We need the shell over the back half of a prosthetic forearm, 200 a year. Measure x from the wrist joint (elbow negative) and radii from the arm's axis.

Under it a 2.2 mm frame, radius 28 at x = -16, 30.2 at -112 and 38.2 at -182, flexes behind x = -110 and must move freely there. On the crown it has 6 × 2 magnets with faces at radius 29.5 (x = -48) and 31 (x = -102), and holes of 3.5 mm at x = -29.5 and 4 mm at -56. A sensor's rear bolt reaches radius 43 at x = -175.

The palm-side shell meets this one at the plane through the axis. Its magnets face that plane at x = -130 and -150, 59.8 and 60.6 mm out on the little-finger side, beyond a battery, 42 wide with its clips, that reaches 51 at x = -119 and 59 at -188. A catch plate, 11 × 12 on a 6 mm stem, sits across the seam on the little-finger side at x = -19, underside at radius 34. The wrist ring is 56 mm across. A soft rim ends at x = -198.3 on the seam, -193.5 at the crown. Expect knocks and sweat. The shell comes off for service, once the catch is unscrewed.

The shell may hold on only where the frame is stiff, and it has to come off for service. I print it in PA12 powder, since one piece then carries a free-form skin, bosses and pins, and paint it white. The wall is 1.6 mm.

Two crown bosses take 6 × 2 magnets in 6.3 mm pockets. Magnets resist sliding poorly, so two 3 mm pins reach 1.8 mm into the frame's holes and take the shear. Toward the elbow, two more magnets meet the other shell's at the seam plane, and nothing touches the flexing frame. The edges stop 1 mm short of that plane, so the magnets meet first.

At the rear bolt the plain wall's inside would lie at about radius 42.4, and the bolt reaches 43, so a soft swelling of 3.6 mm rises over the sensor. The little-finger side grows into a box round the battery. The rear edge follows the soft rim and stops 1.5 mm ahead of it all round, so the upper arm meets the soft edge first. An edge at x = -198 on the seam would be only 0.3 mm ahead there, too little against soft flesh, so it ends at -196.8 on the seam and at -192 at the crown. I ask the palm-side shell's designer to end that shell at the same two places, so that the edges meet without a step.

CAD program (FreeCAD, mm):

```python
"""Outer forearm cover."""

import math

import FreeCAD as App
import Part
from FreeCAD import Vector

PLAY = 0.25  # between printed faces
RING_R = 28
FOREARM_ROWS = [(-202, -44, 46, -45.5, 44.6, 68), (-175, -42, 42, -45, 44, 67), (-150, -40, 38, -43, 42, 66), (-125, -38, 35.5, -41.5, 39.5, 65), (-109, -37, 34, -39, 36.6, 54), (-91, -36, 33, -37.5, 33.7, 36),
                (-65, -35, 33, -40, 32.3, 25), (-42, -35, 33, -40, 31.9, 25), (-18, -35, 33.2, -36.2, 31.3, 25), (10, -36, 34.5, -36.2, 30.6, 25)]
CREST, CREST_H, CREST_W = [(-202, 84), (-165, 87), (-120, 93), (-65, 94), (10, 97)], 2.6, 11  # a soft ridge down the back of the arm: x and angle, height, half its width in degrees
SWELLING_X, SWELLING, SWELLING_H = -160, (26, 19), 3.6  # it runs into a swelling over the sensor: half its length, half its width in degrees
COVER_WALL, COVER_GAP, COVER_EDGE_R, COVER_SEAM_R, BAY_HALF = 1.6, 2, 1.5, 0.6, 25
RIM = (-196.8, -191.7, 46)  # x on the seam, x at about that height: the edge stays 1.5 ahead of the soft rim
CATCH_X = -19
CATCH = (11, 12)
CATCH_STEM = 6
CATCH_SEAT = 34
MAGNETS, MAGNET_D, MAGNET_T = [(-48, 29.5), (-102, 31)], 6, 2  # under each cover's crown: x, radius of the joint face
SEAM_MAGNETS = [(-130, -59.8), (-150, -60.6)]  # x, y: toward the elbow the covers hold each other, and the frames close freely inside them
COVER_PINS, COVER_PIN_D = (-29.5, -56), 3  # x of the pins, and their diameter
FRAME_ROWS = [(-16.1, 28), (-112, 30.2), (-182, 38.2), (-202, 39.6)]
FRAME_T = 2.2
sin, cos = (lambda angle, f=f: f(math.radians(angle)) for f in (math.sin, math.cos))


def slab(xs, ys, zs):
    """A block between limits."""
    return Part.makeBox(xs[1] - xs[0], ys[1] - ys[0], zs[1] - zs[0], Vector(xs[0], ys[0], zs[0]))


def post(d, x, y, z0, z1):
    """An upright cylinder."""
    return Part.makeCylinder(d / 2, z1 - z0, Vector(x, y, z0))


def across(width, middle=0):
    return middle - width / 2, middle + width / 2


def steps(a, b, count):
    return [a + (b - a) * k / count for k in range(count + 1)]


def row_at(rows, x):
    """The sizes at x, on curves that pass through the rows and never overshoot them."""
    k = min(max(sum(r[0] <= x for r in rows) - 1, 0), len(rows) - 2)
    rate = lambda i, c: (rows[i + 1][c] - rows[i][c]) / (rows[i + 1][0] - rows[i][0])

    def slope(i, c):
        p, q = rate(max(i - 1, 0), c), rate(min(i, len(rows) - 2), c)
        return 2 * p * q / (p + q) if p * q > 0 else 0

    h = rows[k + 1][0] - rows[k][0]
    t = (x - rows[k][0]) / h
    return [(1 + 2 * t) * (1 - t) ** 2 * rows[k][c] + t * (1 - t) ** 2 * h * slope(k, c) + t * t * (3 - 2 * t) * rows[k + 1][c] + t * t * (t - 1) * h * slope(k + 1, c) for c in range(1, len(rows[0]))]


def oval(angle, a, b, full):
    """Radius of an oval with the half axes a and b; full is 2 for an ellipse, 6 for nearly a box."""
    return (abs(cos(angle) / a) ** full + abs(sin(angle) / b) ** full) ** (-1 / full)


def skin(point, stations, count, start, wall=0.0):
    """A loft through closed sections across X; with a wall, the room inside it."""
    sections = []
    for x in stations:
        ring = []
        for angle in steps(start, start + 360, count)[:-1]:
            p = point(x, angle)
            if wall:
                out = (point(x, angle + 0.5) - point(x, angle - 0.5)).cross(Vector(1, 0, 0))
                out.normalize()
                p = p - out * (wall * math.hypot(1, out.dot(point(x + 0.5, angle) - point(x - 0.5, angle))))
            ring.append(p)
        curve = Part.BSplineCurve()
        curve.interpolate(Points=ring, PeriodicFlag=True, Parameters=[float(k) for k in range(count + 1)])
        sections.append(Part.Wire([curve.toShape()]))
    return Part.makeLoft(sections, True, False, False, 8)


def frame_r(x):
    """Outer radius of the frames."""
    k = sum(x < row[0] for row in FRAME_ROWS[1:-1])
    (x0, r0), (x1, r1) = FRAME_ROWS[k:k + 2]
    return r0 + (r1 - r0) * (x - x0) / (x1 - x0)


def forearm_point(x, angle):
    y0, y1, z0, z1, bay = row_at(FOREARM_ROWS, x)
    limb = oval(angle, y1 if cos(angle) > 0 else -y0, z1 if sin(angle) > 0 else -z0, 2.1)
    box = oval(angle, BAY_HALF if cos(angle) > 0 else bay, BAY_HALF, 7)
    aside = (angle - row_at(CREST, x)[0] + 180) % 360 - 180
    swelling = math.exp(-math.hypot((x - SWELLING_X) / SWELLING[0], aside / SWELLING[1]) ** 4)
    crest = max(sin(angle), 0) ** 2 / (1 + (aside / CREST_W) ** 2) / (1 + math.exp((SWELLING_X - x) * 2 / SWELLING[0]))
    r = (limb ** 20 + box ** 20) ** (1 / 20) + CREST_H * crest * (1 - swelling / 2) + SWELLING_H * swelling
    return Vector(x, r * cos(angle), r * sin(angle))


def forearm_skin(wall, start):
    return skin(forearm_point, steps(FOREARM_ROWS[0][0] - bool(wall), -wall if wall else FOREARM_ROWS[-1][0], 28), 72, start, wall)


crown = 90

# the room inside, less the bosses that stay on the cover
room = forearm_skin(COVER_WALL, crown + 180)
bosses = [post(MAGNET_D + 3, x, 0, r, r + 20) for x, r in MAGNETS]
for x, y in SEAM_MAGNETS:
    bosses.append(post(MAGNET_D + 2.6, x, y, *across(10)))
    bosses.append(slab(across(MAGNET_D + 2.6, x), (y - 10, y), across(10)))
for x in COVER_PINS:
    r = frame_r(x)
    bosses.append(post(COVER_PIN_D, x, 0, r + 0.4 - FRAME_T, r + 20))
    bosses.append(post(COVER_PIN_D + 3, x, 0, r + 0.3, r + 20))
bosses.append(slab(across(CATCH[0] + 3, CATCH_X), (-40, 2 - CATCH_SEAT), across(CATCH[1] + 3)))
for boss in bosses:
    room = room.cut(boss)
room = room.removeSplitter()

# the outside, cut off square at the cuff
cover = forearm_skin(0, crown + 180)
cover = cover.cut(slab((0, 20), (-39, 39), (-50, 50)))
front = max(cover.Faces, key=lambda f: f.CenterOfMass.x)
cover = cover.makeFillet(COVER_EDGE_R, front.Edges)

# one half, with a curved edge toward the elbow
a = Vector(RIM[0], -80, COVER_GAP / 2)
b = Vector(RIM[0] + 0.3 * (RIM[1] - RIM[0]), -80, RIM[2] / 2)
c = Vector(RIM[1] + 1, -80, RIM[2] + 3)
edge = Part.Arc(a, b, c).toShape()
sides = Part.makePolygon([c, Vector(20, -80, RIM[2] + 3), Vector(20, -80, COVER_GAP / 2), a])
half = Part.Face(Part.Wire([edge] + sides.Edges))
cover = cover.common(half.extrude(Vector(0, 160, 0)))

# soften the outline of the cut faces, but not the edge between them
cut = [e for f in cover.Faces
       if isinstance(f.Surface, Part.Cylinder) or abs(f.CenterOfMass.z - COVER_GAP / 2) < 0.01
       for e in f.Edges]
cover = cover.makeFillet(COVER_SEAM_R, [e for e in cut if sum(e.isSame(other) for other in cut) == 1])

cover = cover.cut(room)
cover = cover.cut(Part.makeCylinder(RING_R + 0.3, COVER_WALL + 2, Vector(-COVER_WALL - 1, 0, 0), Vector(1, 0, 0)))
for x, y in SEAM_MAGNETS:
    cover = cover.fuse(post(MAGNET_D + 2, x, y, 0, COVER_GAP)).removeSplitter()
    cover = cover.cut(post(MAGNET_D + 0.3, x, y, 0, MAGNET_T))
for x, r in MAGNETS:
    cover = cover.cut(post(MAGNET_D + 0.3, x, 0, r, r + MAGNET_T))
cover = cover.cut(slab(across(CATCH[0] + 2 * PLAY, CATCH_X), (-40, -CATCH_SEAT), across(CATCH[1] + 2 * PLAY)))
cover = cover.cut(Part.makeCylinder(CATCH_STEM / 2 + PLAY, 15, Vector(CATCH_X, -25, 0), Vector(0, -1, 0)))

result = cover.removeSplitter()
Part.show(result)
```
